Current from the positive can of a CR2032 cell, 20 mm across, has to reach a soldered wire in a hand gauge, with the cell pushed in from below by the user. The contact is fixed by one 1.2 mm tapping screw, 13.1 mm from the cell's centre, between cheeks 3.25 mm apart. Below its seat, the can's side begins at 1.6 mm with a 0.4 mm round and ends at 4.4 mm; the wall of the well is open for 70° to one side of the screw and 11° to the other, the cell has 0.15 mm of play all round, and 20,000 contacts a year are needed.

The lid covers the can's flat face, so the contact touches its side. It is a strip of phosphor bronze 0.3 mm thick, stamped, bent and nickel-plated.

The foot is 3.2 mm wide, to fit between the cheeks. After 1.9 mm it bends straight down into a flag that stands 0.3 mm clear of the can. From the flag's side an arm 1.8 mm wide runs 3.6 mm, bends 65° round the cell and goes on for 6.6 mm, touching the can near its end. That length makes it springy. The arm reaches 2.7 mm below the seat, past the can's round.

At its lower edge a lip 3 mm wide flares out by 45°, so a cell coming from below pushes the arm aside and doesn't catch on it.

Bent by 60°, the arm would overlap the can by only 0.05 mm. The cell can shift by 0.15 mm, which would leave a gap of 0.1 mm, so the free arm is set further in: bent by 65°, it overlaps the can by 0.6 mm, and over 0.4 mm is left when the cell shifts away. Its pressure is to be tested.

The part in CadQuery (millimetres):

```python
"""Plus contact. A flag hangs from the foot; its arm wraps round the cell's rim, and a flared lip leads the cell in."""

import math

import cadquery as cq

BOARD_HOLE = 1.5
CONTACT_W = 3.2
CONTACT_T = 0.3
CONTACT_BEND = 0.6
PLUS_LEGS, PLUS_BENDS, WRAP_LEGS, WRAP_BEND, WRAP_W = (1.9, 2.1), (-90,), (3.6, 6.6), 65, 1.8  # the free arm stands 0.6 inside the can's edge
LIP_L = 0.7
LIP_BEND = -45
LIP_W = 3


def leaf(legs, bends, width):
    """A strip that starts along x: straight legs, with bends between them (positive is up)."""
    radius = CONTACT_BEND + CONTACT_T / 2
    heading = 0
    path = cq.Workplane("XZ").moveTo(0, CONTACT_T / 2).hLine(legs[0])
    for length, angle in zip(legs[1:], bends):
        chord = 2 * radius * math.sin(math.radians(abs(angle) / 2))
        slope = math.radians(heading + angle / 2)
        heading += angle
        path = path.tangentArcPoint((chord * math.cos(slope), chord * math.sin(slope))).polarLine(length, heading)
    return cq.Workplane("YZ").center(0, CONTACT_T / 2).rect(width, CONTACT_T).sweep(path.wire().val())


def contact(legs, bends):
    foot = cq.Workplane("XY").circle(CONTACT_W / 2).extrude(CONTACT_T)
    hole = cq.Workplane("XY").circle(BOARD_HOLE / 2).extrude(CONTACT_T)
    return leaf(legs, bends, CONTACT_W).union(foot).cut(hole)


root = cq.Plane(
    origin=(PLUS_LEGS[0] + CONTACT_BEND, CONTACT_W / 2, WRAP_W / 2 - CONTACT_BEND - PLUS_LEGS[1]),
    xDir=(0, 1, 0),
    normal=(1, 0, 0),
).location
outer = CONTACT_BEND + CONTACT_T
arm = root * cq.Location((WRAP_LEGS[0], 0, outer), (0, 1, 0), -WRAP_BEND) * cq.Location((0, 0, -outer))
lip = arm * cq.Location((WRAP_LEGS[1] - LIP_W / 2, 0, 0), (0, 0, 1), -90)

result = (
    contact(PLUS_LEGS, PLUS_BENDS)
    .union(leaf(WRAP_LEGS, [WRAP_BEND], WRAP_W).val().moved(root))
    .union(leaf((WRAP_W / 2, LIP_L), [LIP_BEND], LIP_W).val().moved(lip))
)
```
